Housing of a motor-driven needle valve for acids and ultrapure water. Datum: crossing of tube axis (x) and stem axis (z); mm.
- Tubes: 12.7 outside, ending at x = ±16. Ferrules with 20° a side cones, 17 across at x = 32.1; nuts M20 x 1.5.
- Stem, shut: 10° a side plug, 11.9 across at z = 6, tip at -4.5; 9/16-16 Acme thread from z = 10 to 23.8; collar 14.3 across, underside at 27. It lifts 8.6 and may sink 2.5 as the seat wears.
- Stop ring 16 x 1.5, underside at z = 37.8; above it a packing with an 11° a side cone, 16.6 across at z = 40.3.
- Packing nut and panel nut: M22 x 1.5.
- Panel: underside at z = 15.9, 4 to 6 thick, hole 22.2, two slots 4.8 wide, 30.2 across.
- 8.6 bar; 14 L/min of water at 0.7 bar; 580 N stem thrust; 1.8 N m.
- 2,000 a year.

Acids and ultrapure water point to PFA, and at 2,000 a year a mould wastes far less of this costly resin than turning from bar.

- **Tooling:** two splits form the outside and a pin forms each port. The seat is 12.0 across at its widest, smaller than the Acme thread above it, so one unscrewing core makes seat, thread and packing pocket.
- **Flow:** a 6.4 bore gives about 16 L/min at 0.7 bar.
- **Seat:** it runs 2.5 below the plug's tip, and the thread starts 2.5 lower than the stem's, so the plug can follow wear.
- **Thrust:** at the 17.1 waist, 134 mm² of wall carries 580 N, or 4.3 MPa.
- **Torque:** two lugs, 4.6 wide and 3.6 high, stand in the panel's slots and take about 73 N each. They stay below the face of a 4 mm panel, so the nut clamps the panel.
- **Spanner:** a 25.4 hexagon at each port lets the fitter hold the body while pulling up a tube nut.

CAD program (CadQuery, mm):

```python
"""Valve body."""

import cadquery as cq
from math import cos, pi, radians, tan

HEX_AF = 25.4
HEX_CORNERS = 28.6
HEX_FROM = 15.6
HEX_TO = 19.7
RUN_D, BOWL_D, BOWL_Z, NECK_D, NECK_Z, PAD_W = 16.5, 15, -10.2, 21, 7, 17.4
WAIST_D, WAIST_Z, FLANGE_D, FLANGE_Z, PANEL_Z = 17.1, 3.5, 27.6, 12.5, 15.9
LUG_W, LUG_H = 4.6, 3.6  # lugs that keep the body from turning in the plate
BONNET_D = 22
BONNET_TOP = 44.5
END_D = 20
END_X = 31
TUBE_BORE, SOCKET_D, SOCKET_X = 9.5, 12.9, 16  # compression ports for grooved 1/2 in (12.7) tube
ORIFICE, ORIFICE_X, MOUTH_D, MOUTH_ANGLE = 6.4, 7, 16.2, 20
ACME_D = 14.3
PLUG_D, PLUG_TIP, PLUG_TOP, PLUG_ANGLE = 11.9, -4.5, 6, 10
FOLLOW = 2.5  # room under tip, thread and collar for the plug to follow a seat that gives, creeps or wears
THREAD_FROM = 10
NUT_TOP = 24.5
STOP_Z, STOP_T, STOP_D = 37.8, 1.5, 16
POCKET_ANGLE = 11


def slope(length, angle):
    return length * tan(radians(angle))


def turned(*points, axis="Z"):
    """A round piece from its half section, given as (radius, place along the axis)."""
    if axis == "Z":
        return cq.Workplane("XZ").polyline(points).close().revolve(360, (0, 0, 0), (0, 1, 0))
    return cq.Workplane("XZ").polyline([p[::-1] for p in points]).close().revolve(360, (0, 0, 0), (1, 0, 0))


def hexagon(across, corners, start, length):
    """A hexagonal piece along +x with rounded corners."""
    radius = (across / cos(pi / 6) - corners) / 2 / (1 / cos(pi / 6) - 1)
    return (
        cq.Workplane("YZ", origin=(start, 0, 0))
        .polygon(6, across / cos(pi / 6))
        .extrude(length)
        .edges("|X")
        .fillet(radius)
    )


def plug_radius(z):
    return PLUG_D / 2 - slope(PLUG_TOP - z, PLUG_ANGLE)


def pocket_radius(z):
    return STOP_D / 2 + 0.1 + slope(z - STOP_Z - STOP_T, POCKET_ANGLE)


def mouth_x(d):
    """Where the cone in a port has this diameter."""
    return END_X - (MOUTH_D - d) / 2 / tan(radians(MOUTH_ANGLE))


def bonnet_bore():
    """Seat, Acme thread, room for the collar, ledge for the stop and conical pocket for the packing."""
    floor, room, ledge = PLUG_TIP - FOLLOW, ACME_D / 2 + 0.15, pocket_radius(STOP_Z + STOP_T)
    return turned((0, floor), (plug_radius(floor), floor), (plug_radius(PLUG_TOP + 0.3), PLUG_TOP + 0.3), (ACME_D / 2, THREAD_FROM - FOLLOW),
                  (ACME_D / 2, NUT_TOP), (room, NUT_TOP), (room + 0.15, STOP_Z), (ledge, STOP_Z), (ledge, STOP_Z + STOP_T),
                  (pocket_radius(BONNET_TOP), BONNET_TOP), (0, BONNET_TOP))


def port_bore():
    """Orifice, tube socket and ferrule cone of the +x port."""
    return turned((0, 0), (ORIFICE / 2, 0), (ORIFICE / 2 + 0.07, ORIFICE_X), (TUBE_BORE / 2 - 0.1, ORIFICE_X + 2), (TUBE_BORE / 2, SOCKET_X),
                  (SOCKET_D / 2, SOCKET_X), (SOCKET_D / 2 + 0.1, mouth_x(SOCKET_D + 0.2)), (MOUTH_D / 2, END_X), (0, END_X), axis="X")


run = (
    turned((0, 0), (RUN_D / 2, 0), (RUN_D / 2, HEX_FROM), (END_D / 2, HEX_FROM), (END_D / 2, END_X - 0.8),
           (END_D / 2 - 0.8, END_X), (0, END_X), axis="X")
    .union(hexagon(HEX_AF, HEX_CORNERS, HEX_FROM, HEX_TO - HEX_FROM))
    .mirror("YZ", union=True)
)

column = turned(
    (0, BOWL_Z), (BOWL_D / 2, BOWL_Z), (BOWL_D / 2, BOWL_Z + 3.2), (WAIST_D / 2, -WAIST_Z), (WAIST_D / 2, WAIST_Z), (NECK_D / 2, NECK_Z),
    (NECK_D / 2, FLANGE_Z), (FLANGE_D / 2, FLANGE_Z), (FLANGE_D / 2, PANEL_Z), (BONNET_D / 2, PANEL_Z), (BONNET_D / 2, BONNET_TOP - 0.8), (BONNET_D / 2 - 0.8, BONNET_TOP),
    (0, BONNET_TOP),
).faces("<Z").edges().fillet(3)

# flat pads on both sides
pads = (
    cq.Workplane("XZ")
    .placeSketch(cq.Sketch().rect(15, 9).vertices().fillet(3))
    .extrude(PAD_W / 2, both=True, taper=3)
)

# lugs
lugs = cq.Workplane("XY", origin=(0, 0, PANEL_Z)).rect(LUG_W, FLANGE_D - 0.5).extrude(LUG_H)

result = (
    run.union(column)
    .union(pads)
    .union(lugs)
    .cut(bonnet_bore())
    .cut(port_bore())
    .cut(port_bore().rotate((0, 0, 0), (0, 0, 1), 180))
)
```
